A cap closes the motor end of a linear axis and holds its screw, 44 high. Depths run from the motor face, heights from the frame's foot.

The frame's end lies 32 deep, with M5 threads at (±58, 46) and (±52.5, 12.5) and 4 mm dowels, 5 proud, at (±31.5, 22). A 32 mm bearing lies from 13.1 to 29 deep. A ring clamps it: M36 x 1.5 from 5 to 10.5 deep, with a 46 mm collar 2.5 deep. Motors: four M6 on a 65 mm circle at 12, 3, 6 and 9 o'clock. Two buffers with 8.2 mm barbed pins, 6 long, press in behind at (±31.5, 60). Cover: starts 14 deep, 108 wide, from 77 to 86 high; rests 80 high, two M4 screws at ±31.5, 23 deep. Payload passes at 89.5.

Thrust is 1265 N; a crash puts 4.5 kN on the buffers. Battery plants bar metals above 1% copper. Yearly need: 3,000.

A deep block would waste much metal, so at 3,000 a year I die-cast it as a shell open toward the frame. The front wall is 4 mm and the ribs 3 mm, with 1° of draft outside and 2° behind, so the dies draw straight.

A 42 mm boss leaves 5 mm round the bearing, which stops against a 26 mm shoulder. The M36 thread runs to 15.5, 5 mm past the ring, so the tap's lead of three pitches lies beyond it. One dowel enters a round hole and the other a slot: the cap is located but not forced. The screw heads sink 5.4 mm into open pockets, clear of the motor. The upper two take 1265 × 31.5 / 33.5 / 2 = 595 N of thrust each. A crash pulls harder, as the buffers sit 60 high: 4500 × 47.5 / 33.5 / 2 = 3190 N each, half of the 6.4 kN at which an M5 screw of A2-70 stainless yields. The crown stays at 87, below the payload.

The alloy is A380. With 3 to 4% copper it misses the battery plants' limit; that needs a low-copper casting alloy.

The part in build123d (millimetres):

```python
"""Drive cap, built with its frame side on z = 0, the motor face on z = 32 and y as the height: a depth in the brief is 32 - z."""

import functools
import math
from build123d import *

STROKE = 400
AXIS_Z = 44
DRIVE_CAP_T = 32
CARRIAGE_L = 135
END_GAP = 18.5
OVERRUN = 0.5  # free travel past each end of the stroke
CRUSH = 9  # the buffers can give so much at either end before metal meets metal
PROFILE_L = STROKE + CARRIAGE_L + 2 * END_GAP
SIDES = (-1, 1)
PITCH = {2.5: 0.45, 4: 0.7, 5: 0.8, 6: 1.0, 8: 1.0, 12: 1.0}  # M8 and M12 are fine threads
CLEARANCE = {4: 4.5, 5: 5.5}
WALL_X = 65
CAP_SCREWS = [(side * x, z) for x, z in ((58, 46), (52.5, 12.5)) for side in SIDES]
DOWELS = [(side * 31.5, 22) for side in SIDES]
DOWEL_FIT_D = 4.02
DOWEL_SLOT_L = 4.8
COVER_Y = 14
COVER_L = PROFILE_L + 22
COVER_Z = 86
COVER_R = 320
COVER_SCREW_X, COVER_SCREW_END = 31.5, 9
COVER_SCREW_YS = (COVER_SCREW_END, COVER_L - COVER_SCREW_END)
PAD_Z = 80
CAP_SIDE = [(59, 1.5, 3), (59, 22.7, 9), (64, 27.7, 3), (64, 61, 3), (59, 66, 9)]
CAP_CROWN, CAP_CORNER_R, CAP_EDGE_R = 87, 3.5, 0.5
OUTER_DRAFT, INNER_DRAFT, SHALLOW_DRAFT = 1, 2, 3.5
HEAD_POCKET_D, HEAD_POCKET_DEPTH, HEAD_POCKET_NECK = 11.4, 5.4, 9
RECESS_X, RECESS_Z = 55, 75.8
LEDGE_X, LEDGE_Z, TOWER_Z = 12, 82.4, 80.8
DRIVE_RECESS = DRIVE_CAP_T - COVER_Y + 0.4
SEAT_W, SEAT_R = 15, 3  # milled seat for the cover's rib
COVER_THREAD = 7.1  # ends past the screw's tip
POCKET_SIDE = [(55.5, 5, 0), (55.5, 24, 0), (60.5, 29, 0), (60.5, 59.5, 0), (52.5, 67.5, 0), (52.5, 79.2, 0), (19, 82.6, 0), (13, 78.6, 0)]
POCKET_R, POCKET_FLOOR_R = 2.6, 1.2
DRIVE_RIB_W = 3
DRIVE_TOWER_W = 7.4
SCREW_BOSS_D, MOTOR_BOSS_D, DOWEL_BOSS_D, BUFFER_BOSS_D = 14.5, 11, 8, 14
CAP_WALL = 4
DRIVE_BOSS_D = 42
LUG_L = END_GAP - OVERRUN - CRUSH
MOTOR_PCD, MOTOR_THREAD = 65, 12  # motor interface T46: four M6
MOTOR_HOLES = [(MOTOR_PCD / 2 * dx, AXIS_Z + MOTOR_PCD / 2 * dz) for dx, dz in ((1, 0), (0, 1), (-1, 0), (0, -1))]
BUFFERS = [(side * COVER_SCREW_X, 60) for side in SIDES]
BUFFER_SEAT_D, BUFFER_SEAT_DEPTH = 8, 7
BUFFER_BOSS_CORE_D, MOTOR_BOSS_CORE_D, MOTOR_BOSS_CORE_DEPTH = 7.4, 6.5, 13  # lighten the drive cap's bosses
DOWEL_HOLE_DEPTH = 6
DRIVE_RIBS = [((0, AXIS_Z), (WALL_X, AXIS_Z), DRIVE_RIB_W), *[((x, 0), (x, CAP_CROWN), DRIVE_RIB_W) for x in (0, COVER_SCREW_X)]]
FIXED_D = 32
SHOULDER_Y, SHOULDER_D = 29, 26
SPIGOT_D = 46
SPIGOT_SEAT_DEPTH = 3
RING_THREAD_D, RING_PITCH = 36, 1.5
RING_THREAD_TO = 10.5
CAP_RING_THREAD_TO = RING_THREAD_TO + 0.5 + 3 * RING_PITCH  # the tap's lead of three pitches lies wholly past the ring
CAP_RING_CORE_TO = CAP_RING_THREAD_TO + 0.5
ON_END = (Align.CENTER, Align.CENTER, Align.MIN)
HANGING = (Align.CENTER, Align.CENTER, Align.MAX)


def both_sides(half):
    """Corners of the right half, from the bottom up, completed by their mirror image."""
    return half + [(-x, *rest) for x, *rest in reversed(half) if x]


def rounding(before, corner, after):
    """Start, middle and end of the arc at a corner (x, y, radius); a sharp corner is one point."""
    at, radius = Vector(*corner[:2]), corner[2] if len(corner) > 2 else 0
    if not radius:
        return [at]
    back, ahead = (Vector(*before[:2]) - at).normalized(), (Vector(*after[:2]) - at).normalized()
    half = math.acos(back.dot(ahead)) / 2
    reach = radius / math.tan(half)
    return [at + back * reach, at + (back + ahead).normalized() * (radius / math.sin(half) - radius), at + ahead * reach]


def outline(corners):
    """A face from corners (x, y) or (x, y, radius)."""
    turns = [rounding(corners[k - 1], c, corners[(k + 1) % len(corners)]) for k, c in enumerate(corners)]
    edges = []
    for last, turn in zip(turns[-1:] + turns, turns):
        edges.append(Edge.make_line(last[-1], turn[0]))
        if len(turn) == 3:
            edges.append(Edge.make_three_point_arc(*turn))
    face = Face(Wire(edges))
    return Sketch([face if face.normal_at().Z > 0 else -face])


def turned(points):
    """A solid of revolution about z from its (radius, z) corners."""
    with BuildPart() as part:
        revolve(Plane.XZ * outline(points), Axis.Z)
    return part.part


def point_of(d):
    """Length of a 118 degree drill's point."""
    return d / 2 / math.tan(math.radians(59))


def pilot_of(d):
    """The drill before a reamer."""
    return round(d - 0.2, 1)


def reamed(d, depth):
    """Cutter for a blind reamed hole with its lead-in; the drill goes 1 deeper."""
    pilot = pilot_of(d)
    return turned([(0, 0), (d / 2 + 0.3, 0), (d / 2, -0.3), (d / 2, -depth), (pilot / 2, -depth), (pilot / 2, -depth - 1), (0, -depth - 1 - point_of(pilot))])


def core_depth(d, thread):
    """Depth of the core hole for a thread of that length."""
    return thread + 3 * PITCH[d]


def tapped(d, thread, depth=None):
    """Cutter for a blind tapped hole with its core hole and lead-in."""
    core, depth = d - PITCH[d], depth or core_depth(d, thread)
    return turned([(0, 0), (d / 2 + 0.15, 0), (d / 2, -0.15), (d / 2, -thread), (core / 2, -thread), (core / 2, -depth), (0, -depth - point_of(core))])


def facing(at, normal):
    """The place on a face whose z points out of the metal."""
    return Plane(at, z_dir=normal).location


def cap_outline():
    x = CAP_SIDE[-1][0]
    with BuildSketch() as sketch:
        add(outline(both_sides([*CAP_SIDE, (x, CAP_CROWN + 1, 0)])))
        with Locations((0, COVER_Z - COVER_R)):
            Circle(COVER_R + CAP_CROWN - COVER_Z, mode=Mode.INTERSECT)
        fillet(sketch.vertices().group_by(Axis.Y)[-1], CAP_CORNER_R)
    return sketch.sketch


@functools.cache
def cap_body(thickness):
    """The outside of a cap, with the open pockets for its screw heads."""
    with BuildPart() as head_room:
        with BuildSketch(Plane.XY.offset(thickness)) as pockets:
            for x, y in CAP_SCREWS:
                with Locations((x, y)):
                    Circle(HEAD_POCKET_D / 2)
                    RectangleRounded(10, HEAD_POCKET_NECK, 1.5, align=(Align.MIN if x > 0 else Align.MAX, Align.CENTER))
            fillet(pockets.vertices().filter_by(lambda v: any(abs(abs(v.Y - y) - HEAD_POCKET_NECK / 2) < 0.01 and abs(v.X - x) < 5 for x, y in CAP_SCREWS)), 1.5)
        extrude(amount=-HEAD_POCKET_DEPTH, taper=SHALLOW_DRAFT)
        fillet(head_room.edges().group_by(Axis.Z)[0], 0.7)
    with BuildPart() as body:
        extrude(cap_outline(), thickness, taper=OUTER_DRAFT)
        fillet(body.faces().sort_by(Axis.Z)[-1].edges(), CAP_EDGE_R)
        add(head_room.part, mode=Mode.SUBTRACT)
    return body.part


@functools.cache
def cover_recess(depth, draft, tower_w):
    """The room in a cap that takes the cover's end; it leaves the middle boss and the two screw towers standing."""
    inner, outer = COVER_SCREW_X - tower_w / 2, COVER_SCREW_X + tower_w / 2
    corners = [(LEDGE_X, LEDGE_Z, 1), (LEDGE_X, RECESS_Z, 1.4), (inner, RECESS_Z, 1.4), (inner, TOWER_Z, 0.8), (outer, TOWER_Z, 0.8), (outer, RECESS_Z, 1.4),
               (RECESS_X, RECESS_Z, 1.4), (RECESS_X, CAP_CROWN + 3, 0)]
    with BuildPart() as recess:
        extrude(outline(both_sides(corners)), depth, taper=draft)
        fillet(recess.edges().group_by(Axis.Z)[-1].filter_by(lambda e: e.center().Y < CAP_CROWN), 0.6)
    return recess.part


def cap_plan(side, boss_d, tower_w, ribs):
    """What is left of a cap's joint face between its rim, ribs and bosses."""
    with BuildSketch() as plan:
        add(outline(both_sides(side)))
        for places, d in (([(0, AXIS_Z)], boss_d), (CAP_SCREWS, SCREW_BOSS_D), (DOWELS, DOWEL_BOSS_D), (BUFFERS, BUFFER_BOSS_D)):
            with Locations(places):
                Circle(d / 2, mode=Mode.SUBTRACT)
        for first, last, width in ribs:
            SlotCenterPoint((Vector(first) + Vector(last)) / 2, last, width, mode=Mode.SUBTRACT)
        with Locations(BUFFERS):
            Rectangle(tower_w, 25, align=(Align.CENTER, Align.MIN), mode=Mode.SUBTRACT)
    return plan.sketch


def cap_pockets(plan, depth, draft):
    """The right half of a plan, rounded, sunk and mirrored."""
    with BuildPart() as pockets:
        for face in plan.faces().filter_by(lambda f: f.area > 100 and f.center().X > 0):
            rim = face.outer_wire().offset_2d(-POCKET_R).offset_2d(POCKET_R + 1.5).offset_2d(-1.5)
            extrude(Face(rim), depth, dir=(0, 0, 1), taper=draft)
        fillet(pockets.edges().group_by(Axis.Z)[-1], POCKET_FLOOR_R)
        mirror(about=Plane.YZ)
    return pockets.part


def cover_seats(depth, screw_z):
    """Cutters for the two milled seats under the cover and their M4 threads."""
    with BuildPart() as cutters:
        with BuildSketch(Plane.XZ.offset(-PAD_Z)):
            with Locations([(s * COVER_SCREW_X, depth) for s in SIDES]):
                RectangleRounded(SEAT_W, depth + LUG_L + 2 * SEAT_R, SEAT_R, align=(Align.CENTER, Align.MAX))
        extrude(amount=-3)
        with Locations([facing((s * COVER_SCREW_X, PAD_Z, screw_z), (0, 1, 0)) for s in SIDES]):
            add(tapped(4, COVER_THREAD))
    return cutters.part


def joint_face_holes(thickness, hole, slot):
    """Cutters for a cap's screw holes, buffer seats, dowel hole and dowel slot; the hole takes the right dowel, seen from the motor."""
    with BuildPart() as cutters:
        with Locations(CAP_SCREWS):
            Cylinder(CLEARANCE[5] / 2, thickness, align=ON_END)
        with Locations(facing((*hole, 0), (0, 0, -1))):
            add(reamed(DOWEL_FIT_D, DOWEL_HOLE_DEPTH))
        for lead, depth, taper in ((0, DOWEL_HOLE_DEPTH, 0), (0.3, 0.3, 45)):
            with BuildSketch():
                with Locations(slot):
                    SlotOverall(DOWEL_SLOT_L + 2 * lead, DOWEL_FIT_D + 2 * lead)
            extrude(amount=depth, taper=taper)
        with Locations(BUFFERS):
            Cylinder(BUFFER_SEAT_D / 2, BUFFER_SEAT_DEPTH, align=ON_END)
    return cutters.part


@functools.cache
def drive_cap_pockets():
    """The pockets leave a cone behind the spigot's seat; the bosses are cored from behind."""
    floor = DRIVE_CAP_T - CAP_WALL
    with BuildSketch() as plan:
        add(cap_plan(POCKET_SIDE, DRIVE_BOSS_D, DRIVE_TOWER_W, DRIVE_RIBS))
        with Locations(MOTOR_HOLES):
            Circle(MOTOR_BOSS_D / 2, mode=Mode.SUBTRACT)
    with BuildPart() as pockets:
        add(cap_pockets(plan.sketch, floor, INNER_DRAFT))
        with Locations((0, AXIS_Z, floor + 1)):
            Cone(DRIVE_BOSS_D / 2 - 1, DRIVE_BOSS_D / 2 + 7.5, 7, align=HANGING, mode=Mode.SUBTRACT)
        for places, d, depth in ((BUFFERS, BUFFER_BOSS_CORE_D, floor - 1), (MOTOR_HOLES, MOTOR_BOSS_CORE_D, MOTOR_BOSS_CORE_DEPTH)):
            with Locations(places):
                add(turned([(0, 0), (d / 2, 0), (d / 2 - 0.7, depth, 1), (0, depth)]))
    return pockets.part


t, core = DRIVE_CAP_T, (RING_THREAD_D - RING_PITCH) / 2
steps = [(SPIGOT_D / 2 + 0.3, 0), (SPIGOT_D / 2, 0.3), (SPIGOT_D / 2, SPIGOT_SEAT_DEPTH), (RING_THREAD_D / 2 + 0.2, SPIGOT_SEAT_DEPTH),
         (RING_THREAD_D / 2, SPIGOT_SEAT_DEPTH + 0.2), (RING_THREAD_D / 2, CAP_RING_THREAD_TO), (core, CAP_RING_THREAD_TO), (core, CAP_RING_CORE_TO), (FIXED_D / 2 + 0.4, CAP_RING_CORE_TO),
         (FIXED_D / 2, CAP_RING_CORE_TO + 0.4), (FIXED_D / 2, SHOULDER_Y), (SHOULDER_D / 2, SHOULDER_Y), (SHOULDER_D / 2, t)]
with BuildPart() as cap:
    add(cap_body(t))
    add(cover_recess(DRIVE_RECESS, INNER_DRAFT, DRIVE_TOWER_W), mode=Mode.SUBTRACT)
    add(drive_cap_pockets(), mode=Mode.SUBTRACT)
    with Locations((0, AXIS_Z, t)):
        add(turned([(0, 0), *[(r, -y) for r, y in steps], (0, -t)]), mode=Mode.SUBTRACT)
    with Locations([(x, y, t) for x, y in MOTOR_HOLES]):
        add(tapped(6, MOTOR_THREAD), mode=Mode.SUBTRACT)
    add(joint_face_holes(t, *reversed(DOWELS)), mode=Mode.SUBTRACT)
    add(cover_seats(DRIVE_RECESS, t - COVER_Y - COVER_SCREW_YS[0]), mode=Mode.SUBTRACT)

result = cap.part
```
